A screw drive moves a steel crosshead up and down two guide rods. A switch stops it at the top; if the switch fails, this part must stop it before anything else touches.

- Rod: ground steel, 15.875 mm in diameter, ending in a fixed block above.
- At the switch's stop, the crosshead's top is 15.3 mm below the block. The part may be touched only beyond that point, but within 1 mm of it.
- Round the rod the crosshead carries a bronze bush, flush with its top, with a flat end face from 17 to 21 mm in diameter.
- The drive's nut and its screw heads stand 11 mm above the crosshead and must not reach the block. The nut's flange comes within 16.5 mm of the rod's axis.
- A stalled motor pushes with 4 kN, shared by two rods.
- The part must stay up against the block by itself.
- Needed: 50 a year.

A plain sleeve round the rod does the job. It is 15 mm long, which leaves 0.3 mm to the crosshead at its normal stop and still keeps the nut's screw heads 4 mm from the block.

Acetal suits it: it meets the bronze without marking it, and it stretches enough to grip the rod. The bore is 15.8 mm, 0.075 mm under the rod, so the sleeve is pushed on and stays up without a screw or glue.

At stall each sleeve takes 2 kN on the bush's end face of about 121 mm². That is 17 MPa, well within what acetal bears for a short time.

The outside is 24 mm. It covers the bush's face and stays 4.5 mm clear of the nut's flange. Bore and outside are turned in one chucking, and all edges are broken by 0.5 mm, which also leads the sleeve onto the rod.

The model, in CadQuery:

```python
"""Stop sleeve."""

import cadquery as cq

LEAD_IN = 0.5
ROD_D = 15.875
SLEEVE_L = 15

ROD_GRIP = ROD_D - 0.075

result = (
    cq.Workplane("XY")
    .circle(24 / 2)
    .circle(ROD_GRIP / 2)
    .extrude(SLEEVE_L)
    .faces("<Z or >Z")
    .edges()
    .chamfer(LEAD_IN)
)
```
